We need the seats on which a robot's foot is bolted to a square welded steel pedestal, one per corner. Measure from the robot's vertical axis.

- Leg: 127 mm box, 6.35 mm wall, centred at x = y = 366.5 mm. Two 127 mm wide rails run from it along the square's sides, flush with its top. They are the same box, whose edges are rounded to 12 mm.
- Robot's foot: at each corner it lands as a 52 mm wide oblong round two M24 bolts, at radius 400 mm and 37.5° and 52.5°. The bolts reach 30 mm below the seat.
- Dowel, at two opposite corners only: 20 mm, at 45° on the same radius, 25 mm deep.

The four seats must lie in one plane within 0.3 mm. A bolt pulls with up to 19 kN; a corner takes 21 kN sideways if the robot hits its end stop. Dry hall. Up to 6,000 a year, in small lots.

The pad has to weld to box section and hold M24 threads, so it is mild steel S235, cut by plasma from 38.1 mm plate. Welding pulls the corners out of plane. The pads are therefore faced to 35 mm, tapped and reamed on the finished pedestal, all four in one plane.

At 35 mm the thread takes the bolts' full 30 mm, 1.25 times their diameter, and the 25 mm deep dowel hole stays inside the plate. The tap's lead takes about 9 mm more, 39 mm in all. Each bolt hole lies over a rail, so drill and tap run on into the rail's top wall; if they stopped at the pad's underside, the bolts could bottom before they clamp.

The outline is 226 mm square. Its outer edges lie 438 mm from the axis, 8 mm beyond leg and rails, which gives an 8 mm fillet a ledge to sit on along the leg. The rails' upper edges are rounded to 12 mm, so there the weld fills the groove under the pad, out to the rail's side. Its inner edges lie at 212 mm. The foot's oblong starts at 243.5 − 26 = 217.5 mm, so it rests wholly on the pad. The corners are rounded to 12 mm.

All four pads get the dowel hole, so they are one piece.

The part in build123d (millimetres):

```python
"""Top pad, drawn about its own centre: its underside is z = 0, and the robot's axis stands at x = y = -325."""

import math
from collections import namedtuple
from build123d import *

WAYS = {"+X": (1, 0, 0), "-X": (-1, 0, 0), "+Y": (0, 1, 0), "-Y": (0, -1, 0), "+Z": (0, 0, 1), "-Z": (0, 0, -1)}
Holes = namedtuple("Holes", "way level spots d depth kind", defaults=["drill"])  # drill, flat, ream, tap or fine
PITCH = {3: 0.5, 4: 0.7, 5: 0.8, 6: 1, 8: 1.25, 10: 1.5, 12: 1.75, 16: 2, 20: 2.5, 24: 3}
FINE_PITCH = 1.5


def polar(r, angle, about=(0, 0)):
    return (about[0] + r * math.cos(math.radians(angle)), about[1] + r * math.sin(math.radians(angle)))


STAND = 860
PAD = 226
PAD_T = 35
PAD_OVER = 8
PAD_AT = STAND / 2 + PAD_OVER - PAD / 2
FOOT_CIRCLE, FOOT_ANGLES = 800, (37.5, 52.5)  # the robot's hole pattern, eight M24
FOOT_DOWEL_D = 20
FOOT_DOWEL_L = 50
PAD_HOLES = [Holes("+Z", PAD_T, [polar(FOOT_CIRCLE / 2, a, (-PAD_AT, -PAD_AT)) for a in FOOT_ANGLES], 24, PAD_T, "tap"),
             Holes("+Z", PAD_T, [polar(FOOT_CIRCLE / 2, 45, (-PAD_AT, -PAD_AT))], FOOT_DOWEL_D, FOOT_DOWEL_L / 2, "ream")]
CUT = Mode.SUBTRACT


def point(way, level, spot=(0, 0)):
    a, b = spot
    return {"X": (level, a, b), "Y": (a, level, b), "Z": (a, b, level)}[way[-1]]


def seat(way, level, spot=(0, 0)):
    """The place on a face, with z out of it."""
    return Location(Plane(point(way, level, spot), x_dir=(0, 1, 0) if way[1] == "X" else (1, 0, 0), z_dir=WAYS[way]))


def sheet_at(axis, level):
    return {"X": Plane.YZ.offset(level), "Y": Plane.XZ.offset(-level), "Z": Plane.XY.offset(level)}[axis]


def belt(circles, grow=0):
    """The outline that runs anticlockwise round circles (x, y, r); a negative r is a hollow."""
    circles = [(x, y, r + grow) for x, y, r in circles]
    normals = []
    for (x0, y0, r0), (x1, y1, r1) in zip(circles, circles[1:] + circles[:1]):
        normals.append(math.degrees(math.atan2(y1 - y0, x1 - x0) - math.acos((r0 - r1) / math.hypot(x1 - x0, y1 - y0))))
    edges = []
    for k, (x, y, r) in enumerate(circles):
        before, after, following = normals[k - 1], normals[k], circles[(k + 1) % len(circles)]
        sweep = (after - before) % 360 if r > 0 else -((before - after) % 360)
        edges.append(Edge.make_three_point_arc(*[polar(r, before + sweep * t, (x, y)) for t in (0, 0.5, 1)]))
        edges.append(Edge.make_line(polar(r, after, (x, y)), polar(following[2], after, following[:2])))
    return Face(Wire(edges))


def oblong(a0, a1, b0, b1, r):
    return belt([(a1 - r, b0 + r, r), (a1 - r, b1 - r, r), (a0 + r, b1 - r, r), (a0 + r, b0 + r, r)])


def panel(width, height, r, about=(0, 0)):
    return oblong(about[0] - width / 2, about[0] + width / 2, about[1] - height / 2, about[1] + height / 2, r)


def corners(points):
    """A closed outline as (start, middle or None, end). A point's third number rounds its corner, or chamfers it if negative."""
    marks = []
    for before, here, after in zip(points[-1:] + points[:-1], points, points[1:] + points[:1]):
        p, size = Vector(*here[:2]), here[2] if len(here) > 2 else 0
        u, v = (Vector(*before[:2]) - p).normalized(), (Vector(*after[:2]) - p).normalized()
        half = math.radians(u.get_angle(v)) / 2
        leg = size / math.tan(half) if size > 0 else -size
        marks.append((p + u * leg, p + (u + v).normalized() * (size / math.sin(half) - size) if size > 0 else None, p + v * leg))
    runs = [run for mark, following in zip(marks, marks[1:] + marks[:1]) for run in (mark, (mark[2], None, following[0]))]
    return [run for run in runs if (run[0] - run[2]).length > 1e-6]


def outline(points):
    return Face(Wire([Edge.make_line(a, b) if m is None else Edge.make_three_point_arc(a, m, b) for a, m, b in corners(points)]))


def prism(sketch, axis, start, end, edges=(0, 0), mode=Mode.ADD):
    """Extrudes a sketch between two levels, and rounds the rims at its start and end, or chamfers them if negative."""
    solid = Solid.extrude(sheet_at(axis, start) * sketch, point(axis, end - start))
    for level, r in zip((start, end), edges):
        if r:
            rim = solid.edges().filter_by_position(getattr(Axis, axis), level - 0.01, level + 0.01)
            solid = solid.fillet(r, rim) if r > 0 else solid.chamfer(-r, None, rim)
    add(solid, mode=mode)


def pitch_of(holes):
    return {"tap": PITCH.get(holes.d), "fine": FINE_PITCH}.get(holes.kind)


def pilot_of(holes):
    """Diameter and depth of the drilled hole that goes before a tap or reamer."""
    if holes.kind == "ream":
        return round(holes.d - (0.3 if holes.d <= 13 else 0.5), 1), holes.depth + 0.5
    pitch = pitch_of(holes)
    return round(holes.d - pitch + 0.01, 1), holes.depth + 3 * pitch


def drill(*groups, at=Location()):
    tools = []
    for holes in groups:
        steps = [(holes.d, holes.depth)] + ([] if holes.kind in ("drill", "flat") else [pilot_of(holes)])
        section = [(0, 0)]
        for d, depth in steps:
            section += [(d / 2, section[-1][1]), (d / 2, -depth)]
        tool = Solid.revolve(Plane.XZ * outline(section + [(0, section[-1][1])]), 360, Axis.Z)
        tools += [at * seat(holes.way, holes.level, spot) * tool for spot in holes.spots]
    add(tools, mode=CUT)


with BuildPart() as pad:
    prism(panel(PAD, PAD, 12), "Z", 0, PAD_T)
    drill(*PAD_HOLES)

result = pad.part
```
